Thirty a year, for the axle ends of a scissor lift that raises a fruit box.

Distances run outward along a 20 mm axle from the outer face of the lift's arm. A steel tray wall stands from 7 to 10 mm, and the axle's end washer, 30 mm across, sits at 12.5 mm. At some places the axle passes the wall through a slot 26.3 mm wide, and must run along it for 114 mm; at others the hole is round, with the same width. At the middle pivot there is no wall, and the part only fills the space between arm and washer.

In normal lifting each carries about 90 N. If the ram stalls near the top, it is 1.24 kN, standing still. The part must also keep the arms from shifting sideways. No grease, please: fruit passes above.

Running dry on plated steel points to acetal, turned from rod.

The body is 26 mm across, which leaves 0.3 mm in the slot, and its bore is 20.1 mm, so it turns on the axle and rolls along the slot. The wall is only 3 mm thick, so pressure is worth checking. In the round hole it is 90/(26 x 3) = 1.2 MPa in use, and 1,240/78 = 16 MPa in a stall. Acetal bears both.

The slot's edge is straight, so there the roller touches only along a line 3 mm long. With a contact modulus of 3,150 MPa for acetal on steel, the Hertz peak is √(90 x 3,150/(π x 3 x 13)) = 48 MPa in use, and 179 MPa in a stall. Acetal starts to yield at about 110 MPa in such a contact, so it bears normal lifting, but a stall presses a flat into it. At 100 MPa the flat grows to 1,240/(3 x 100) = 4 mm wide, which is 0.16 mm deep in 2.95 mm of acetal. The axle stays held, but the rollers in the slot must be changed after a stall.

The length of 12.4 mm fills the space from arm to washer with 0.1 mm of play, which holds the arm in place sideways. A flange at the outer end, 32 mm across and 2 mm thick, stands just outside the tray wall. It keeps the axle from moving inward, and it covers the washer's whole face.

The same roller serves at slot, round hole and middle pivot, so there is one part to make. The inner end has a 0.5 mm chamfer to enter the wall.

The model, in CadQuery:

```python
"""Short roller. z = 0 on the flange's outer face, next to the washer; z runs inward to the arm."""

import cadquery as cq

LEAD_IN = 0.5
LIFT_TRAY = (520, 300, 50)
SCISSOR = (36, 6)
OUTER_ARM_Y = 134
LIFT_AXLE_D = 20
ROLLER_D = 26

AXLE_HALF = LIFT_TRAY[1] / 2 + 2.5
arm_y = OUTER_ARM_Y

length = AXLE_HALF - arm_y - SCISSOR[1] - 0.1
roller = (
    cq.Workplane("XY")
    .circle((ROLLER_D + 6) / 2)
    .extrude(2)
    .union(cq.Workplane("XY").circle(ROLLER_D / 2).extrude(length))
    .faces(">Z")
    .workplane(origin=(0, 0, length))
    .hole(LIFT_AXLE_D + 0.1)
    .faces(">Z")
    .edges()
    .chamfer(LEAD_IN)
)

result = roller
```
